When a ceiling robot's swivel runs past its limit, a lug on the turntable must hit something solid: this piece, under the base's floor, carrying two polyurethane buffers. Take the swivel axis and the floor's flat pad as datum: the buffers are 30 across and 30 long with M8 studs of 10, centred at radius 101 and 31 below the pad, and they must meet the lug, whose radial flanks lie 17° to each side of its middle, after 123° of swing either way from the opposite side. There is room from the gear's flange at radius 85 to the wall at radius 123, and down to the turntable 50 below the pad; the floor is 17 thick, the swivel's peak torque is 800 N m, and 40 are needed a year.

At radius 101, 800 N m becomes 7.9 kN on one buffer. The lug's flank arrives at 180 - 17 - 123 = 40° from the stop's middle. Each buffer's seat therefore lies 30 mm behind that radial line and parallel to it, which makes the block a symmetrical wedge.

It is milled from 6061, 47 high, and so clears the turntable by 3. The inner face stands 86.7 from the axis, 1.7 clear of the gear.

Two M10 screws, 32 apart, hold it to the floor. The buffer pushes 31 below the pad and 40° askew. Along the screws' line that tips the block with 188 N m over 32 mm, and outward with 157 N m over 16 mm and both screws. The worse one takes 5.9 + 4.9 = 10.8 kN, well within an M10. Their heads are sunk 13, which leaves 34 of metal clamped. The M8 threads are 12 deep for the 10 mm studs.

CAD program (CadQuery, mm):

```python
"""Swivel stop, drawn upside down: z = 0 is the face on the floor's pad, and z points down from it. The heights in BUFFER_AT and STOP_Z count upward instead, with the pad at 68."""

import cadquery as cq

TRAVEL = {"A1": 120, "A2": 90, "A3": 128, "A4": 150, "A5": 120, "A6": 120, "A7": 180}  # to each side
OVERRUN = {"A1": 3, "A2": 3, "A3": 2, "A4": 3, "A5": 2, "A6": 3}  # from there to the buffer
STOP_AT = {axis: TRAVEL[axis] + more for axis, more in OVERRUN.items()}
POINT = 0.18  # of a 140 degree drill, in diameters
PITCH = {2.5: 0.45, 3: 0.5, 4: 0.7, 5: 0.8, 6: 1, 8: 1.25, 10: 1.5, 12: 1.75, 16: 2}
CLEAR = {2.5: 2.9, 3: 3.4, 4: 4.5, 5: 5.5, 6: 6.6, 8: 9, 10: 11, 16: 17.5}
SEAT = {3: 6.5, 4: 8, 5: 10, 6: 11, 8: 15, 10: 18, 16: 28}
SWIVEL_LUG = (17, 34)
SWIVEL_BUFFER, BUFFER_AT = (30, 30), (101, 37)  # diameter, length; radius, height
STOP_Z, STOP_NOSE, STOP_SCREWS = (21, 68), (119, 20), [(103, 16), (103, -16)]

BUFFER = cq.Location((0, 0, 0), (0, 0, 1), 180 - SWIVEL_LUG[0] - STOP_AT["A1"]) * cq.Location(
    (BUFFER_AT[0], -SWIVEL_BUFFER[1], STOP_Z[1] - BUFFER_AT[1])
)
STOP_HEIGHT = STOP_Z[1] - STOP_Z[0]
STOP_GRIP = 34


def stop_outline():
    corners = [(BUFFER * cq.Location((x, 0, 0))).toTuple()[0][:2] for x in (-13, 13)] + [STOP_NOSE]
    return [(x, -y) for x, y in corners] + corners[::-1]


def tap(d, depth):
    """A tapped hole with its drill point, down -y from the origin."""
    core, deep = d - PITCH[d], depth + 2 * PITCH[d]
    return (
        cq.Workplane("XY")
        .polyline([
            (0, 0),
            (d / 2, 0),
            (d / 2, -depth),
            (core / 2, -depth),
            (core / 2, -deep),
            (0, -deep - POINT * core),
        ])
        .close()
        .revolve(360, (0, 0), (0, 1))
    )


buffer_tap = cq.Workplane(obj=tap(8, 12).val().moved(BUFFER))

stop = (
    cq.Workplane("XY")
    .polyline(stop_outline())
    .close()
    .extrude(STOP_HEIGHT)
    .faces(">Z")
    .workplane(origin=(0, 0, STOP_HEIGHT))
    .pushPoints(STOP_SCREWS)
    .cboreHole(CLEAR[10], SEAT[10], STOP_HEIGHT - STOP_GRIP)
    .cut(buffer_tap)
    .cut(buffer_tap.mirror("XZ"))
)

result = stop
```
